Two bands close a cylinder's slot, and this part anchors both at the end cap. Measure from the cap's shelf and the barrel's end face.

- The inner band's plastic tail, 4.1 mm wide, lies in a channel 5.4 mm wide, its back 4 mm below the shelf.
- The outer steel band, 8 mm wide, arrives 2.5 mm above the shelf. An M3 × 4 screw holds it, 6 mm from the barrel.
- Two M2.5 threads in the shelf sit 13 mm from the barrel, 5.4 mm off centre.
- An adjusting needle with a 4.9 mm head lies 8 mm from the barrel and 8 mm off centre, 1 mm below the shelf. It must not come right out, yet a screwdriver must reach it.
- A cover's spring legs stand 8.4 mm off centre and flex inwards by up to 0.45 mm.

The bands pull with less than 45 N. Yearly need: 8,000.

One steel piece can do both jobs: a plate for the outer band, with a rib below it for the inner one. Plate, rib, teeth, screw slots and hole can all be pressed in one direction, so the part is sintered. Only the M3 thread is cut afterwards.

The plate is 2.5 mm thick, which puts its top level with the outer band. The rib is 5.1 mm wide and reaches 3.9 mm down the channel. Four teeth, 0.5 mm high, bite 0.4 mm into the plastic tail, right between the two screws that press them down. The M3 thread runs through plate and rib, so the short screw has ample depth.

Beside the needle the plate is 12.6 mm wide. It covers about 0.75 mm of the needle's head, enough to catch it, and leaves most of the slot in view. At the screws it widens to 15.4 mm, 0.7 mm short of the spring legs. The screw slots are open outwards.

The model, in CadQuery:

```python
"""Band retainer."""

import cadquery as cq

M2_5 = (2.5, 0.45, 2.05)
M3 = (3, 0.5, 2.5)
BAND_BACK = 14.3
COVER_X = 20.8
SHELF_X = 18.3
CHANNEL_W = 5.4
RETAINER_FROM, RETAINER_TO, RETAINER_W, EAR_FROM, EAR_W = 1.6, 16, 12.6, 10, 15.4
RIB_W, RIB_H = CHANNEL_W - 0.3, SHELF_X - BAND_BACK - 0.1
TEETH, TOOTH_PITCH, TOOTH_H, TOOTH_ROOT, TOOTH_TIP = 4, 1.4, 0.5, 1.1, 0.3
CLAMP_Y, CLAMP_Z, COVER_SCREW_Y = 13, 5.4, 6


def strip(u0, u1, width, z0, z1):
    """A block from u0 to u1 and z0 to z1, centred across its width."""
    return cq.Workplane("XY", origin=(u0, 0, z0)).box(u1 - u0, width, z1 - z0, centered=(False, True, False))


def retainer_plate():
    thickness = COVER_X - SHELF_X
    slot_w = M2_5[0] + 0.4
    return (
        strip(RETAINER_FROM, RETAINER_TO, RETAINER_W, 0, thickness)
        .union(strip(EAR_FROM, RETAINER_TO, EAR_W, 0, thickness))
        .edges("|Z")
        .fillet(0.6)
        # open screw slots leave the clip's legs room to spring
        .faces(">Z")
        .workplane(origin=(0, 0, 0))
        .pushPoints([(CLAMP_Y, EAR_W / 2), (CLAMP_Y, -EAR_W / 2)])
        .slot2D(2 * (EAR_W / 2 - CLAMP_Z) + slot_w, slot_w, 90)
        .cutThruAll()
    )


def retainer_teeth():
    """They bite into the inner band's tail, between the two screws."""
    tooth = (
        cq.Workplane("XZ")
        .polyline([(-TOOTH_ROOT / 2, 0), (-TOOTH_TIP / 2, -TOOTH_H), (TOOTH_TIP / 2, -TOOTH_H), (TOOTH_ROOT / 2, 0)])
        .close()
        .extrude(RIB_W / 2, both=True)
        .val()
    )
    return (
        cq.Workplane("XY", origin=(CLAMP_Y, 0, -RIB_H))
        .rarray(TOOTH_PITCH, 1, TEETH, 1)
        .eachpoint(lambda loc: tooth.moved(loc), useLocalCoordinates=True)
    )


# Its edge lies over the needle's head, which therefore can't be screwed right out.
retainer = (
    retainer_plate()
    .union(strip(RETAINER_FROM, RETAINER_TO, RIB_W, -RIB_H, 0))  # the rib reaches down the band's channel
    .union(retainer_teeth())
    .faces(">Z")
    .workplane(origin=(COVER_SCREW_Y, 0, 0))
    .hole(M3[0])
)

result = retainer
```
